- Needed: 6,000 a year, to close the far end of a twin-cylinder air actuator. It must lead each of two air passages to the cylinder on the opposite side without the two mixing, at up to 1.0 MPa.
- Datum: joint face, x across from the middle, y up from the base.
- Passages arrive at (±25.5, 28.5). Air must reach the cylinders at (-10, 21.5) from the right passage and at (10, 10.5) from the left.
- A 2 mm plate with those four holes and a 4 mm tab out to (29, 16) lies flush with the joint face. Under it goes a rubber seal, 2 mm thick and squeezed to 1.6, with 1.8 mm of rubber each side of a 3.4 mm air path.
- The cylinders are Ø18 at (±15, 16). A gasket let into the housing's end seals them and the passages against the plate: Ø22.4 round each cylinder, with an ear 7 mm wide out round each passage. The plate covers it and is 0.3 mm larger all round, and between the cylinders it runs straight across, 23 mm high, so that it covers the rubber seal too.
- The housing's end is 65 × 37. M4 socket screws at (±10.5, 33) and (±24, 4); Ø3 pins at (±19.5, 33).
- Ø4 switches slide in past it at x = ±30, y = 10 and 22.

Two paths have to cross in one plane. I let one run high, at y = 21.5, and send the other down and across at 10.5, with a rib between them. Both are then open grooves that a plain two-part die can cast, with no drilling and no plugs. A380 die casting suits that and the volume.

From the joint face the steps are: a plate pocket 2 deep, a seal groove 7.6 wide at its mouth down to 3.6, and channels 3.4 wide down to 8.5. With 5° of draft each channel has about 14 mm². At 12 mm of thickness, 3.5 mm of wall remains behind them.

The pocket has a side notch for a tab on the plate, so the plate only goes in one way round. Pockets elsewhere even out the walls. Screw heads sink into open notches 5 deep, and the switch grooves run through the sides.

After casting, only the joint face, four screw holes and two pin holes are cut.

The model, in FreeCAD:

```python
"""Blind cap."""

import math

import FreeCAD as App
import Part
from FreeCAD import Vector

BODY_W = 65
BODY_H = 37
SWITCH_ZS, SWITCH_Y = (10, 22), 30
SWITCH_D = 4.2
BORE_Y = 15
BORE_Z = 16
PORT_Y, PORT_Z = 25.5, 28.5  # the housing's air passages, called ports below
EDGE = 0.3
DRILL_POINT = 140
M4_CLEAR = 4.5
PIN_D = 3
PIN_EASY = 3.03
PIN_DRILL, PIN_REAM_DEPTH, PIN_DRILL_DEPTH = 2.8, 3.4, 4
CAP_T, CAP_INSET, CAP_CORNER, CAP_EDGE_R = 12, 0.2, 1, 0.8
CAP_STOCK = 0.6
DRAFT_OUT = 1.5
DRAFT_IN = 5
TOP_SCREW, LOW_SCREW, CAP_PIN = (10.5, 33), (24, 4), (19.5, 33)
NOTCH_W, NOTCH_DEPTH = 8.5, 5
CORING_WALL = 2
CORING_DEPTH = 8.5
CORING_R = 1.5
FLOOR_R = 0.6
CRESCENT_DEPTH = 6.5
PLATE_CORING, PLATE_CORING_W = [(18.5, 10.5), (21, 13)], 6  # behind the routing plate
GASKET_FITTED = 1.6
GASKET_WEB = 1.8
GASKET_BORE_D = 18.8
CHANNEL_W = 3.4
BLEND_R = 1
PLATE_T = 2
PLATE_LAP = 0.3
PLATE_POCKET_LAP = 0.85
PLATE_KEY_X, PLATE_KEY_W = 27, 4  # a tab on one side, so that the plate can't go in turned over
CROSS_RISE, CROSS_END = 5.5, 10  # the two cross channels, above and below the bores' axes
CROSS_GROOVE_W = 7.7
SIDE_Y = BODY_W / 2
SIDES = (1, -1)


def pair(x, y):
    return [(side * x, y) for side in SIDES]


CAP_SCREWS, CAP_PINS = pair(*TOP_SCREW) + pair(*LOW_SCREW), pair(*CAP_PIN)

CROSS_HIGH, CROSS_LOW = BORE_Z + CROSS_RISE, BORE_Z - CROSS_RISE
# The bend is on the line from a port through the middle of its bore
CROSS_BEND = BORE_Y + (PORT_Y - BORE_Y) * CROSS_RISE / (PORT_Z - BORE_Z)
CROSSINGS = [[(PORT_Y, PORT_Z), (CROSS_BEND, CROSS_HIGH), (-CROSS_END, CROSS_HIGH)],
             [(-PORT_Y, PORT_Z), (-CROSS_BEND, CROSS_HIGH), (-CROSS_BEND, CROSS_LOW), (CROSS_END, CROSS_LOW)]]


def drilled(d, depth, drill_d, drill_depth, sink_d):
    """A blind tapped or reamed hole under z = 0: countersink, finished length, the rest of the drilling and its point."""
    point = drill_d / 2 / math.tan(math.radians(DRILL_POINT / 2))
    section = [(0, 0), (sink_d / 2, 0), (d / 2, (d - sink_d) / 2), (d / 2, -depth), (drill_d / 2, -depth),
               (drill_d / 2, -drill_depth), (0, -drill_depth - point), (0, 0)]
    face = Part.Face(Part.makePolygon([Vector(x, 0, z) for x, z in section]))
    return face.revolve(Vector(0, 0, 0), Vector(0, 0, 1), 360)


def pin_hole(d):
    return drilled(d, PIN_REAM_DEPTH, PIN_DRILL, PIN_DRILL_DEPTH, PIN_D + 2 * EDGE)


def outline_wire(circles, z, inset=0.0):
    """The wire that runs counterclockwise round circles (x, y, radius), tangent to each.

    A negative radius makes an inside corner.
    """
    circles = [(Vector(x, y, z), r - inset) for x, y, r in circles]
    following = circles[1:] + circles[:1]
    # Direction of the outward normal where the wire passes from each circle to the next
    normals = []
    for (a, ra), (b, rb) in zip(circles, following):
        lean = math.acos(round((ra - rb) / a.distanceToPoint(b), 12))
        normals.append(math.atan2(b.y - a.y, b.x - a.x) - lean)
    edges = []
    for i, (centre, r) in enumerate(circles):
        start, end = normals[i - 1], normals[i]
        sweep = (end - start) % (2 * math.pi)
        if r < 0:
            sweep -= 2 * math.pi
        first, middle, last = [centre + Vector(math.cos(t), math.sin(t), 0) * r
                               for t in (start, start + sweep / 2, start + sweep)]
        edges.append(Part.Arc(first, middle, last).toShape())
        next_centre, next_r = following[i]
        touch = next_centre + Vector(math.cos(end), math.sin(end), 0) * next_r
        if last.distanceToPoint(touch) > 1e-6:
            edges.append(Part.LineSegment(last, touch).toShape())
    return Part.Wire(edges)


def drafted(circles, start, end, taper):
    """A solid from one height to another that narrows on the way."""
    inset = abs(end - start) * math.tan(math.radians(taper))
    return Part.makeLoft([outline_wire(circles, start), outline_wire(circles, end, inset)], True, True)


def rounded_rectangle(half_w, low, high, r):
    x = half_w - r
    return [(x, low + r, r), (x, high - r, r), (-x, high - r, r), (-x, low + r, r)]


def channel_side(way, width, radius=BLEND_R):
    """The circles along the right-hand side of a strip, up to its round end."""
    half = width / 2
    circles = []
    for a, b, c in zip(way, way[1:], way[2:]):
        d1 = Vector(b[0] - a[0], b[1] - a[1], 0).normalize()
        d2 = Vector(c[0] - b[0], c[1] - b[1], 0).normalize()
        if d1.x * d2.y - d1.y * d2.x > 0:
            circles.append((b[0], b[1], half))
        else:
            k = (half + radius) / (1 + d1.dot(d2))
            circles.append((b[0] + k * (d1.y + d2.y), b[1] - k * (d1.x + d2.x), -radius))
    return circles + [(way[-1][0], way[-1][1], half)]


def channel(way, width):
    """A strip of one width with round ends, along a list of points."""
    return channel_side(way, width) + channel_side(way[::-1], width)


def pocket(circles, start, floor):
    """The die steel of a cast pocket, drafted and rounded at its floor."""
    steel = drafted(circles, start, floor, DRAFT_IN)
    return steel.makeFillet(FLOOR_R, [e for e in steel.Edges if abs(e.CenterOfMass.z - floor) < 1e-4])


def plate_outline(lap):
    """The routing plate with its key tab, or its pocket."""
    ring_r, ear_r = GASKET_BORE_D / 2 + GASKET_WEB + lap, CHANNEL_W / 2 + GASKET_WEB + lap
    right, left = (BORE_Y, BORE_Z, ring_r), (-BORE_Y, BORE_Z, ring_r)

    # An ear round each passage
    blend = 2 * BLEND_R - lap
    reach = ring_r + blend
    lean = math.atan2(PORT_Z - BORE_Z, PORT_Y - BORE_Y)
    spread = math.asin((ear_r + blend) / reach)
    below, above = [(BORE_Y + reach * math.cos(t), BORE_Z + reach * math.sin(t), -blend)
                    for t in (lean - spread, lean + spread)]
    ear = [below, (PORT_Y, PORT_Z, ear_r), above]
    other_ear = [(-x, y, r) for x, y, r in reversed(ear)]

    # The key tab, blended into the ring
    key_r = PLATE_KEY_W / 2 + lap - PLATE_LAP
    key_x = PLATE_KEY_X - BORE_Y
    reach = ring_r + BLEND_R
    along = (key_x ** 2 + reach ** 2 - (key_r + BLEND_R) ** 2) / (2 * key_x)
    rise = math.sqrt(reach ** 2 - along ** 2)
    key = [(BORE_Y + along, BORE_Z - rise, -BLEND_R), (PLATE_KEY_X, BORE_Z, key_r),
           (BORE_Y + along, BORE_Z + rise, -BLEND_R)]

    return [right] + key + [right] + ear + [right, left] + other_ear + [left]


def crossing_outline(width, radius=BLEND_R):
    """A band along each cross channel, and the tie between the two."""
    high, low = CROSSINGS
    x = (width - CHANNEL_W - GASKET_WEB) / 2 + radius
    y_low, y_high = CROSS_LOW + width / 2 + radius, CROSS_HIGH - width / 2 - radius
    return (channel_side(low, width, radius)
            + [(x, y_low, -radius), (x, y_high, -radius)]
            + channel_side(high[::-1], width, radius)
            + channel_side(high, width, radius)
            + [(-x, y_high, -radius), (-x, y_low, -radius)]
            + channel_side(low[::-1], width, radius))


def cap_blank():
    """The outer form of the cap as cast, with stock on the joint face."""
    blank = drafted(rounded_rectangle(BODY_W / 2, CAP_INSET, BODY_H - CAP_INSET, CAP_CORNER + CAP_EDGE_R),
                    -CAP_STOCK, CAP_T, DRAFT_OUT)
    blank = blank.makeFillet(CAP_EDGE_R, [e for e in blank.Edges if abs(e.CenterOfMass.z - CAP_T) < 1e-4])
    # The switch grooves run on through the cap
    width = SWITCH_D + 2 * CAP_T * math.tan(math.radians(DRAFT_OUT))
    for side in SIDES:
        for z in SWITCH_ZS:
            way = [(side * SWITCH_Y, z), (side * (SIDE_Y + SWITCH_D), z)]
            blank = blank.cut(drafted(channel(way, width), CAP_T, -CAP_STOCK, DRAFT_OUT))
    # Open notches for the screw heads
    for x, y in CAP_SCREWS:
        way = [(x, y), (x, y + math.copysign(NOTCH_W, y - BORE_Z))]
        blank = blank.cut(drafted(channel(way, NOTCH_W), CAP_T, CAP_T - NOTCH_DEPTH, DRAFT_IN))
    return blank


def coring():
    """A pocket that evens out the cap's walls, between the upper screws and clear of the plate's pocket."""
    low = BORE_Z + GASKET_BORE_D / 2 + GASKET_WEB + PLATE_POCKET_LAP + CORING_WALL
    return rounded_rectangle(TOP_SCREW[0] - CORING_WALL - M4_CLEAR / 2, low, BODY_H - CAP_INSET - CORING_WALL, CORING_R)


def cast_blind_cap():
    """The casting, in which the two air passages cross to the opposite bores."""
    groove_floor = PLATE_T + GASKET_FITTED
    cap = cap_blank()
    # Pocket for the plate, groove for the passage seal, the cross channels, and coring
    cap = cap.cut(pocket(plate_outline(PLATE_POCKET_LAP), -CAP_STOCK, PLATE_T))
    cap = cap.cut(drafted(crossing_outline(CROSS_GROOVE_W, FLOOR_R), PLATE_T - FLOOR_R, groove_floor, DRAFT_IN))
    for way in CROSSINGS:
        cap = cap.cut(pocket(channel(way, CHANNEL_W), groove_floor, CORING_DEPTH))
    cap = cap.cut(pocket(channel(PLATE_CORING, PLATE_CORING_W), PLATE_T, CORING_DEPTH))
    cap = cap.cut(pocket(coring(), -CAP_STOCK, CRESCENT_DEPTH))
    return cap


casting = cast_blind_cap()

# The joint face is machined to z = 0
stock = Part.makeBox(2 * BODY_W, 2 * BODY_H, 2 * CAP_STOCK, Vector(-BODY_W, -BODY_H / 2, -2 * CAP_STOCK))
cap = casting.cut(stock)
for x, y in CAP_SCREWS:
    cap = cap.cut(Part.makeCylinder(M4_CLEAR / 2, CAP_T, Vector(x, y, 0)))
for x, y in CAP_PINS:
    hole = pin_hole(PIN_EASY)
    hole.Placement = App.Placement(Vector(x, y, 0), App.Rotation(Vector(1, 0, 0), 180))
    cap = cap.cut(hole)

result = cap
Part.show(result)
```
